Inside an oil-filled 600 V motor, five leads lie coiled in a ring-shaped chamber in the end cap, between 80 and 164 mm across. Something must keep them off the winding and off the rotor, which turns at 1,300 rpm just beyond. There are 3 mm between the stator's rear face and the cap, in a bore of 180 mm. The stator's face is a ring from 140 mm outward. On the axis a 31 mm shaft passes through; it is pushed in with a 52 mm bearing already on its end. A plug on the stator, 20 by 38 mm with its long side radial, stands 61 mm from the axis and reaches through into the chamber. The shop builds 84 motors a year.

This is a flat barrier between live leads and moving steel, so it should insulate, stand warm oil and stay flat. Phenolic laminate does all three, and a router cuts it from sheet with a standard 3 mm cutter, which fits the window's 2 mm corners. A laser won't do: it chars the edges, and the char conducts and can flake off into the oil.

At 2 mm thick it leaves 1 mm to the cap. The outside is 179, half a millimetre clear of the bore all round, and the hole is 56, which lets the bearing through with 2 mm to spare all round. The disc still covers the whole chamber with a wide overlap at both edges.

The plug passes through a window of 21 by 39, half a millimetre larger on each side. More than 8 mm of sheet remain outside it and 13 inside.

There are no screw holes. The guard is bonded to the stator's face, where the ring from 140 to 179 mm gives the glue enough area, and no loose screw can ever reach the rotor.

The part in CadQuery (millimetres):

```python
"""Lead guard. It closes the cap's wiring chamber, and keeps the leads off rotor and winding."""

import cadquery as cq

CAP_BORE = 180
GUARD = 2
GUARD_BORE = 56
STATOR_PLUG = (20, 38, 19)
STATOR_PLUG_AT = (0, -61)

plug_opening = (
    cq.Workplane("XY")
    .center(*STATOR_PLUG_AT)
    .rect(STATOR_PLUG[0] + 1, STATOR_PLUG[1] + 1)
    .extrude(GUARD)
    .edges("|Z")
    .fillet(2)
)

guard = (
    cq.Workplane("XY")
    .circle((CAP_BORE - 1) / 2)
    .circle(GUARD_BORE / 2)
    .extrude(GUARD)
    .cut(plug_opening)
)

result = guard
```
